- Hangs under a drone's frame plate and houses a removable tray with two batteries.
- Datum: the plate's underside at the aircraft's centre. Distances run forward, to the left or right, and down.
- Plate: four M4 screws from above, 138 and 152 mm forward, 54 mm to each side.
- Tray: 48 mm wide, centred 156.5 mm forward. It slides in from the right, reaches 68.5 mm left of centre, and spans 14.5 to 206.5 mm down. Its door closes on the right at 70.5 mm, with M3 screws 7 and 211.5 mm down.
- A power socket, 28 x 14 mm in section and 22 mm long with a small flange, must meet the tray's plug 156.5 mm forward, 16 mm left of centre and 31.5 mm down. Its wires leave toward the rear.
- Room: from 127 to 220 mm forward, and 262 mm down.
- Tray and batteries weigh 1.8 kg; a hard landing presses with about 115 N. The batteries need air.
- 20 a year.

A deep box with rails, beams and seats for inserts would need a complicated mould. At 20 a year I print it in PA12 powder.

The box is 52 x 141 x 216.5 mm with 1.5 mm walls. That leaves 49 mm inside, half a millimetre on each side of the tray. The right side is open for the tray, and its edges stay as a frame for the door.

Two beams under the roof, 11 mm wide and 12 mm deep with the roof, run from wall to wall. They hold the four M4 inserts and take the 115 N from both walls, so the thin roof does not carry it. A block above the opening and a solid bar below it hold M3 inserts for the door's screws.

The power socket slides in through the rear wall between two grooved rails. The grooves catch its flange, so the push and pull of the plug go into the case and not into the wires. Nothing printed stops it from sliding back out to the rear, so it is glued in. A slot beside it lets the wires out.

Two openings of 48 x 130 mm in the rear wall give the batteries air.

CAD program (CadQuery, mm):

```python
"""Battery case. The tray slides in at +y. The pack socket, on its wires, slides in through the rear wall between two grooved rails.

z = 0 is the ground, and the plate's underside is z = 515.5. Forward is -x, and right is +y."""

import cadquery as cq

Z_ARM = 540  # height of the drone's arms
INSERT_LENGTH = {3: 5, 4: 8}
PLUG_PLAY = 0.25
PLATE_T, PLATE_GAP = 1.5, 46
WINDOW_R = 6
Z_LOWER = Z_ARM - PLATE_GAP / 2
CASE_X, CASE_L, CASE_W, CASE_Z, CASE_WALL = -156.5, 52, 141, 299, 1.5
CASE_SCREWS = [(x, y) for x in (-152, -138) for y in (-54, 54)]
CASE_VENTS = [(y, 392, 48, 130) for y in (-30, 30)]  # y, z, width, height, in the rear wall
TRAY_PLAY = 0.5
TRAY_LUG = 10
TRAY_TOP = 501
PACK_PLUG_Y, PACK_PLUG_Z, PACK_FLANGE, PACK_RAIL, PACK_WIRE_Y = -16, 484, (2, 3), 7, -57  # where plug and socket meet; the socket's flange, thick and proud
QS8 = (22, 28, 14, 14)
UP = (True, True, False)

top, floor, inside = Z_LOWER - PLATE_T, CASE_Z + TRAY_LUG, CASE_L - 2 * CASE_WALL
length, width, height, _ = QS8
flange = PACK_PLUG_Y - length / 2
tray_screws = [(0, z) for z in (CASE_Z + TRAY_LUG / 2, top - TRAY_LUG / 2 - 2)]


def opening(y, z, w, h):
    """A cutter through the rear wall, centred on (y, z)."""
    return cq.Workplane("YZ", origin=(CASE_X - height / 2, y, z)).rect(w, h).extrude(CASE_L)


def windows(rows, radius=WINDOW_R):
    return [opening(*row).edges("|X").fillet(radius) for row in rows]


case = (
    cq.Workplane("XY", origin=(CASE_X, 0, CASE_Z))
    .box(CASE_L, CASE_W, top - CASE_Z, centered=UP)
    .edges("|Z")
    .fillet(CASE_WALL)
)
case = case.cut(
    cq.Workplane("XY", origin=(CASE_X, 0, floor))
    .box(inside, CASE_W - 2 * CASE_WALL, top - floor - CASE_WALL, centered=UP)
)
case = case.cut(
    cq.Workplane("XY", origin=(CASE_X, -TRAY_LUG / 2, CASE_Z))
    .box(inside, CASE_W - 2 * CASE_WALL - TRAY_LUG, TRAY_LUG - CASE_WALL, centered=UP)
)
case = case.cut(
    cq.Workplane("XY", origin=(CASE_X, CASE_W / 2, floor))
    .box(inside, 2 * CASE_WALL, TRAY_TOP + TRAY_PLAY - floor, centered=UP)
)

side = cq.Plane.named("XZ", origin=(CASE_X, CASE_W / 2, 0))
case = case.union(
    cq.Workplane(side).pushPoints(tray_screws[1:]).rect(TRAY_LUG, TRAY_LUG + 2).extrude(TRAY_LUG)
)
case = case.union(  # two beams hold the inserts and carry both walls
    cq.Workplane("XY", origin=(0, 0, top))
    .pushPoints([(CASE_X, y) for _, y in CASE_SCREWS[:2]])
    .rect(inside, 11)
    .extrude(-(INSERT_LENGTH[4] + 4))
)
case = case.union(
    cq.Workplane("XY", origin=(CASE_X, flange, PACK_PLUG_Z)).box(inside, PACK_RAIL, width + 2 * PACK_RAIL)
)

case = case.cut(opening(flange, PACK_PLUG_Z, length + 2 * PLUG_PLAY, width + 2 * PLUG_PLAY))
case = case.cut(
    opening(flange, PACK_PLUG_Z, PACK_FLANGE[0] + 2 * PLUG_PLAY, width + 2 * PACK_FLANGE[1] + 2 * PLUG_PLAY)
)
for window in windows([(PACK_WIRE_Y + length / 2, PACK_PLUG_Z, length + 12, width), *CASE_VENTS]):
    case = case.cut(window)

case = case.cut(
    cq.Workplane("XY", origin=(0, 0, top))
    .pushPoints(CASE_SCREWS)
    .circle((4 + 1) / 2)
    .extrude(-(INSERT_LENGTH[4] + 2.5))
)
case = case.cut(
    cq.Workplane(side).pushPoints(tray_screws).circle((3 + 1) / 2).extrude(INSERT_LENGTH[3] + 2.5)
)

result = case
```
